- Carries a robot's finger or thumb joint and passes the torque between a gear wheel and two ears.
- Datum: the middle of the wheel, x along the shaft.
- Wheel: hub 6.2 mm across, 6.05 mm wide.
- Bushes on both sides, from 3.05 to 5.5 mm: bore 4.5 mm at +x, 3.8 mm at -x.
- Ears outside them, with room for seats from 5.65 mm (5.8 mm in the thumb) to 6.95 mm from the middle.
- Wheel, housing and ears are already in place when the shaft goes in, from +x only.
- Wheel and ears take whatever seats this shaft needs, but must always meet at the same angle and must not rock.
- Screw heads, M2, close both ends.
- Worst torque: 2.25 N m. Travel up to 91°.
- 6,000 a year, six per hand.

The shaft enters from one side, so it steps down along its length: key, journal, key, journal, key. The six-sided keys are 4.5, 3.9 and 3.3 mm across flats, and each passes the seats before its own. One flat on each stands 0.15 mm further out, so wheel and ears fit at one angle only.

Cross pins would weaken so thin a shaft, and a clamp has no room. The keys are 0.02 mm oversize and pressed in together in one stroke, so nothing rocks. A short cone leads each one in.

The cones and the turned-off corners take part of the ears' 1.3 mm seats. On what is left, 2.25 N m loads the working halves of the flats with about 300 MPa on average. Tempered 42CrMo4 bears that; it is blackened against rust.

The shaft is turned from bar, and its three keys are milled in one set-up, so they lie in line. The journals run with 0.03 mm of play. Both ends are tapped M2, 3.7 mm deep. The length, 13.9 mm, ends flush with the ears' seats.

CAD program (CadQuery, mm):

```python
"""Knuckle shaft. Z is the brief's x, from the middle of the wheel; the large end is at +Z."""

import math
import cadquery as cq

SHAFT_L, JOURNALS, KEY_FLATS, KEY_STEP, KEY_PRESS, KEY_LEAD = 13.9, (4.5, 3.8), (4.5, 3.9, 3.3), 0.15, 0.02, 0.35
RUNNING = 0.03
PIN_THREAD = 3.7
M2 = 2
M2_CORE = 1.6
WHEEL_HUB_W = 6.05
HOUSING_W = 11


def polar(r, degrees, about=(0, 0)):
    return about[0] + r * math.cos(math.radians(degrees)), about[1] + r * math.sin(math.radians(degrees))


def key_corners(flats):
    """A hexagon whose side on the first axis stands further out, so that it enters its seat one way only."""
    corners = [polar(flats / math.sqrt(3), 30 + 60 * k) for k in range(6)]
    slide = KEY_STEP / math.cos(math.radians(30))
    return [polar(slide, -30, corners[0]), *corners[1:5], polar(slide, 30, corners[5])]


def pin_bore(length):
    """Drilled through, and tapped M2 at both ends."""
    bore = [(M2 / 2, -length / 2), (M2 / 2, PIN_THREAD - length / 2), (M2_CORE / 2, PIN_THREAD - length / 2)]
    return bore + [(r, -z) for r, z in bore[::-1]]


EAR_START = HOUSING_W / 2 + 0.05
KEY_SPANS = [(EAR_START, SHAFT_L / 2), (-WHEEL_HUB_W / 2, WHEEL_HUB_W / 2), (-SHAFT_L / 2, -EAR_START)]


def shaft_profile():
    """r, z from the small end; a cone leads each key into its seat."""
    (large, small), head, end = ((d - RUNNING) / 2 for d in JOURNALS), KEY_FLATS[0] / math.sqrt(3), SHAFT_L / 2
    return [(small - KEY_LEAD, -end), (small, KEY_LEAD - end), (small, -WHEEL_HUB_W / 2), (large, KEY_LEAD - WHEEL_HUB_W / 2), (large, EAR_START), (head, EAR_START + KEY_LEAD), (head, end)]


def make_shaft():
    """Wheel shaft: two round journals, and three keys that are pressed into the ears and the wheel in one stroke, so that nothing rocks."""
    shaft = (
        cq.Workplane("XZ")
        .polyline([*shaft_profile(), *pin_bore(SHAFT_L)[::-1]])
        .close()
        .revolve(360, (0, 0, 0), (0, 1, 0))
    )
    for flats, (z0, z1) in zip(KEY_FLATS, KEY_SPANS):
        around_key = (
            cq.Workplane("XY")
            .workplane(offset=z0)
            .circle(4)
            .polyline(key_corners(flats + KEY_PRESS))
            .close()
            .extrude(z1 - z0)
        )
        shaft = shaft.cut(around_key)
    return shaft


result = make_shaft()
```
